In front of an air cylinder's piston sits a ring magnet that trips reed switches through the barrel wall. Design the piece that carries it and takes the stop at the end of the outstroke.

Measure from the piston rod's shoulder, in mm. The shoulder is 5.94 across; a 4.02 spigot runs on from it. The piston's front face is at 4.5, and staking the rod's end clamps your part between shoulder and piston. The magnet is 11.5 outside, 7.1 bore and 3.0 thick, and brittle: it must not be clamped. The barrel is 12.0.

On the shoulder side, the part lands on a urethane ring, 8.9 outside and 6.4 bore, with about 300 N. It must not draw the field away from the switches. We need 3,000 a year.

A magnetic steel would short the ring's field, so I use 303 stainless, which is not magnetic and turns freely from bar.

The part is a flange with a hub. The hub is 7.0 mm across, 0.1 under the magnet's bore, and 3.2 long. That is 0.2 more than the magnet, so the staking force runs through the hub and the magnet stays loose. With 4.5 mm between shoulder and piston, 1.3 is left for the flange.

The flange is 10.5 mm across. It covers the whole 8.9 mm urethane ring and leaves air room in the barrel. The bore is 4.1 mm, a free fit on the spigot, with a 0.3 chamfer at the shoulder end. It is turned from the hub's end, parted off and faced.

The part in OpenSCAD (millimetres):

```openscad
// Magnet holder. The face on the rod's shoulder is z = 0.

$fn = 96;

EDGE = 0.2;
LEAD_IN = 0.3;
HOLDER_D = 10.5;
HOLDER_FLANGE = 1.3;
HOLDER_HUB_D = 7;
HOLDER_BORE = 4.1;
MAGNET_L = 3;
MAGNET_END_PLAY = 0.2;  // the hub takes the staking force, and the brittle magnet none
HOLDER_HUB_L = MAGNET_L + MAGNET_END_PLAY;
HOLDER_L = HOLDER_FLANGE + HOLDER_HUB_L;

// Half the section of the holder, as (radius, z).
module half_section() {
    r = HOLDER_D / 2;
    hub = HOLDER_HUB_D / 2;
    bore = HOLDER_BORE / 2;
    polygon([
        [bore + LEAD_IN, 0], [r - EDGE, 0], [r, EDGE], [r, HOLDER_FLANGE], [hub, HOLDER_FLANGE],
        [hub, HOLDER_L - LEAD_IN], [hub - LEAD_IN, HOLDER_L], [bore, HOLDER_L], [bore, LEAD_IN]
    ]);
}

rotate_extrude() half_section();
```
